At the elbow of a therapy arm, a thin nut holds two ball bearings on an upright spindle. The nut is hardly wider than the bearing's bore, so it needs something under it.

- Top bearing 6201: bore 12 mm, inner ring 18.4 mm outside. The outer ring turns and must stay free.
- The 12 mm journal ends 0.8 mm below the bearing's top. An M8 × 1 thread goes on to 8 mm above it.
- Nut: 13 mm across flats, 4 mm high, tightened to 5 N m, about 3 kN. The thread's end must show above it, because a sensor's blade engages there.
- A 20 mm bore surrounds nut and washer.
- 200 needed each year.

An ordinary thin washer would dish into the 12 mm bore, since most of the nut's face lies over the hole. This one has to act as a small plate. I make it 3 mm thick, in tempered 420 stainless, turned from bar and parted off. Round the bore's edge, 3 kN shears it with 3,000 / (π × 12 × 3) = 27 MPa. Bending is harder on it. The nut presses on a circle of about 10.3 mm and the inner ring bears on one of about 14.5 mm, so the lever is 2.1 mm. Taken as a ring that is turned inside out, the washer sees 6 × 3,000 × 2.1 / (2π × 3² × 4.25 × ln(17 / 8.5)) = about 230 MPa at the edge of its hole, under half of the steel's 500 MPa yield.

It can't be much thicker. Washer and nut together take 7 mm of the 8 mm thread, which leaves 1 mm showing for the sensor.

The outside is 17 mm. That rests on the inner ring alone, 0.7 mm inside its edge, and clears the surrounding bore by 1.5 mm. The hole is 8.5 mm, an easy fit over the thread.

The model, in build123d:

```python
"""Elbow washer."""

import functools
from build123d import *

ELBOW_WASHER_T = 3


def outline(corners, plane=Plane.XY, inset=0):
    """A sketch through corners (u, v) or (u, v, radius)."""
    points = [corner[:2] for corner in corners]
    if sum(a[0] * b[1] - a[1] * b[0] for a, b in zip(points, points[1:] + points[:1])) < 0:
        points.reverse()
    with BuildSketch(plane) as sketch:
        Polygon(*points, align=None)
        for u, v, *radius in corners:
            if radius:
                fillet(sketch.vertices().sort_by_distance((u, v, 0))[0], radius[0])
        if inset:
            offset(amount=-inset)
    return sketch.sketch


def spun(*corners):
    """Revolves corners (diameter, z) or (diameter, z, radius) about Z."""
    revolve(outline([(d / 2, *rest) for d, *rest in corners], Plane.XZ), Axis.Z)


@functools.cache
def ring(outer, bore, length):
    with BuildPart() as part:
        spun((bore, 0), (outer, 0), (outer, length), (bore, length))
    return part.part


result = ring(17, 8.5, ELBOW_WASHER_T)
```
